Three servo drives and a safety controller ride above a robot's lift screws on this part. 300 a year.

Datum: robot centre, x sideways, y lengthwise; height zero is the supports' top.

- Supports, M5: x ±108 at y ±388; x ±32 at y -147.
- Units, 70 x 100, four M4 on 60 x 50: centres (83, -255), (-83, -255), (66, 275), (-83, 255).
- Hood posts, M4: x ±111 at y -325, 80, 325. Cable clip, M4: (-55, 360).
- M12 sensors pass through at (-25, -362) and (-6, 173).
- Wheel motors reach in to x ±78 within y ±40 and swing up past height zero; their leads run toward -y.
- The lift motor's lead box, 28 wide and centred on x 0, rises at y 86 to 110.
- Deck ribs pass at x ±127.
- Cables leave through wall openings at y ±470, within x ±95, and drop into the bays beyond.

The units weigh about 1 kg together.

The load is small, and height is what counts, so the tray is one 2 mm sheet of S235, laser-cut and lying directly on its six supports. It is 248 mm wide, which leaves 3 mm to the deck ribs on each side.

The wheel motors would strike a plain rectangle as they swing. I notch both sides in to x ±70, 8 mm clear of the motors. The notches run on to y -165, so the motor leads can come up beside the drives. A window at y 74 to 140 lets the lift motor's lead box through, with room for its cables.

Beyond the supports the tray narrows to tongues that end at y ±445, in line with the wall openings. Their lips bend down by 60°, so cables roll over a radius instead of a cut edge. Pairs of slots leave bridges for cable ties along the middle.

The sheet is too thin for good M4 threads, so units, posts and clip screw into clinch nuts pressed in from below.

CAD program (FreeCAD, mm):

```python
"""Drive tray. z = 0 is the ground; the supports' top, height zero in the brief, lies at z = 120."""

import math

import FreeCAD as App
import Part
from FreeCAD import Vector

PANEL_T = 2
BLOCK_Y = 373
BLOCK_T = 30
BLOCK_TOP = 120
BLOCK_OUT = BLOCK_Y + BLOCK_T
MOUNT_Y, MOUNT_T, MOUNT_SCREW_X = -141, 12, 32
MOUNT_SCREWS = [(s * MOUNT_SCREW_X, MOUNT_Y - MOUNT_T / 2) for s in (1, -1)]
CLINCH_HOLE = 5.4
TRAY_X = 124
TRAY_NOTCH_X = 70
TRAY_SCREW_X = 108
TONGUE_X = 88
TONGUE_Y = 445
TIE_Y = 425
TRAY_CLIP = (-55, 368)
CLIP_REACH = 8
LIMIT_SWITCHES = [(-25, -362), (-6, 173)]
SERVO_DRIVE = dict(feet=[(-30, -25), (30, -25), (30, 25), (-30, 25)], at=[(83, -255), (-83, -255), (66, 275)])
SAFETY_UNIT = {**SERVO_DRIVE, "at": [(-83, 255)]}
TRAY_SCREWS = [(s * TRAY_SCREW_X, e * (BLOCK_Y + BLOCK_T / 2)) for s in (1, -1) for e in (1, -1)] + MOUNT_SCREWS
HOOD_POSTS = [(s * 111, y) for s in (1, -1) for y in (-325, 80, 325)]
MAIN_TIES = [(0, -TIE_Y), (0, -300), (0, -175), (-25, -50), (-36, 75), (-30, 215), (-15, 320), (0, TIE_Y)]
SUPPLY_TIES, LOOP_TIES = [(75, -TIE_Y), (-50, -TIE_Y), (50, TIE_Y)], [(59, -75), (59, 60)]
BUS_TIES, LIMIT_TIES = [(50, -TIE_Y), (-75, -TIE_Y), (75, TIE_Y)], [(-25, -TIE_Y), (25, TIE_Y), (14, 300)]


def outline(corners):
    """A polygon; a corner (x, y, r) is rounded."""
    points = [Vector(c[0], c[1], 0) for c in corners]
    bends = []
    for i, c in enumerate(corners):
        p = points[i]
        if len(c) == 2:
            bends.append([p])
            continue
        r = c[2]
        u = (points[i - 1] - p).normalize()
        v = (points[(i + 1) % len(points)] - p).normalize()
        half_angle = u.getAngle(v) / 2
        d = r / math.tan(half_angle)
        middle = p + (u + v).normalize() * (r / math.sin(half_angle) - r)
        bends.append([p + u * d, middle, p + v * d])
    edges = []
    for i, bend in enumerate(bends):
        edges.append(Part.LineSegment(bends[i - 1][-1], bend[0]).toShape())
        if len(bend) == 3:
            edges.append(Part.Arc(*bend).toShape())
    return Part.Face(Part.Wire(edges))


def symmetric(half):
    """The corners of an outline from those of its +x half."""
    return [*half, *[(-c[0], *c[1:]) for c in reversed(half)]]


def flat(plane, corners, t):
    """Extrudes an outline from plane by t."""
    solid = outline(corners).extrude(Vector(0, 0, t))
    solid.Placement = plane
    return solid


def holes(points, d):
    return [Part.makeCylinder(d / 2, PANEL_T, Vector(x, y, BLOCK_TOP)) for x, y in points]


def window(x0, y0, x1, y1, r):
    return [(x0, y0, r), (x1, y0, r), (x1, y1, r), (x0, y1, r)]


def slot(x, y, length, width):
    """A slot along y through the panel."""
    r = width / 2
    h = length / 2 - r
    a, b = Vector(x + r, y - h, BLOCK_TOP), Vector(x + r, y + h, BLOCK_TOP)
    c, d = Vector(x - r, y + h, BLOCK_TOP), Vector(x - r, y - h, BLOCK_TOP)
    wire = Part.Wire([
        Part.LineSegment(a, b).toShape(),
        Part.Arc(b, Vector(x, y + h + r, BLOCK_TOP), c).toShape(),
        Part.LineSegment(c, d).toShape(),
        Part.Arc(d, Vector(x, y - h - r, BLOCK_TOP), a).toShape(),
    ])
    return Part.Face(wire).extrude(Vector(0, 0, PANEL_T))


def tie_slots(points, t):
    """Pairs of slots that leave a bridge for a cable tie."""
    return [slot(x + s * (t + 7) / 2, y, t + 6, t + 1) for x, y in points for s in (1, -1)]


def feet_of(unit):
    return [(x + dx, y + dy) for x, y in unit["at"] for dx, dy in unit["feet"]]


TRAY_NUTS = [*feet_of(SERVO_DRIVE), *feet_of(SAFETY_UNIT), *HOOD_POSTS, (TRAY_CLIP[0], TRAY_CLIP[1] - CLIP_REACH)]

under = App.Placement(Vector(0, 0, BLOCK_TOP), App.Rotation())
end = [(TONGUE_X, -TONGUE_Y), (TONGUE_X, -BLOCK_OUT, 6), (TRAY_X, -BLOCK_OUT, 6)]
motor_notch = [(TRAY_X, -165, 6), (TRAY_NOTCH_X, -165, 10), (TRAY_NOTCH_X, 52, 10), (TRAY_X, 52, 6)]
panel = flat(under, symmetric([*end, *motor_notch, *[(c[0], -c[1], *c[2:]) for c in reversed(end)]]), PANEL_T)

# the lip at +y: a bend of 60 degrees down, then a flange
a, b = Vector(-TONGUE_X, TONGUE_Y, BLOCK_TOP), Vector(TONGUE_X, TONGUE_Y, BLOCK_TOP)
up = Vector(0, 0, PANEL_T)
centre = a - up
edge_face = Part.Face(Part.makePolygon([a, a + up, b + up, b, a]))
bend = edge_face.revolve(centre, Vector(-1, 0, 0), 60)
lip = App.Placement(centre, App.Rotation(Vector(1, 0, 0), -60)) * App.Placement(up, App.Rotation())
flange = flat(lip, [(0, 0), (2 * TONGUE_X, 0), (2 * TONGUE_X, 14, 3), (0, 14, 3)], PANEL_T)
lips = [bend, flange]
lips += [s.rotated(Vector(0, 0, 0), Vector(0, 0, 1), 180) for s in lips]
tray = panel.multiFuse(lips).removeSplitter()

cutouts = [
    flat(under, window(-20, 74, 36, 140, 5), PANEL_T),
    *holes(TRAY_SCREWS, 6),
    *holes(TRAY_NUTS, CLINCH_HOLE),
    *holes(LIMIT_SWITCHES, 12.5),
    *tie_slots(MAIN_TIES + SUPPLY_TIES + LOOP_TIES + BUS_TIES + LIMIT_TIES, PANEL_T),
]

result = tray.cut(cutouts)
Part.show(result)
```
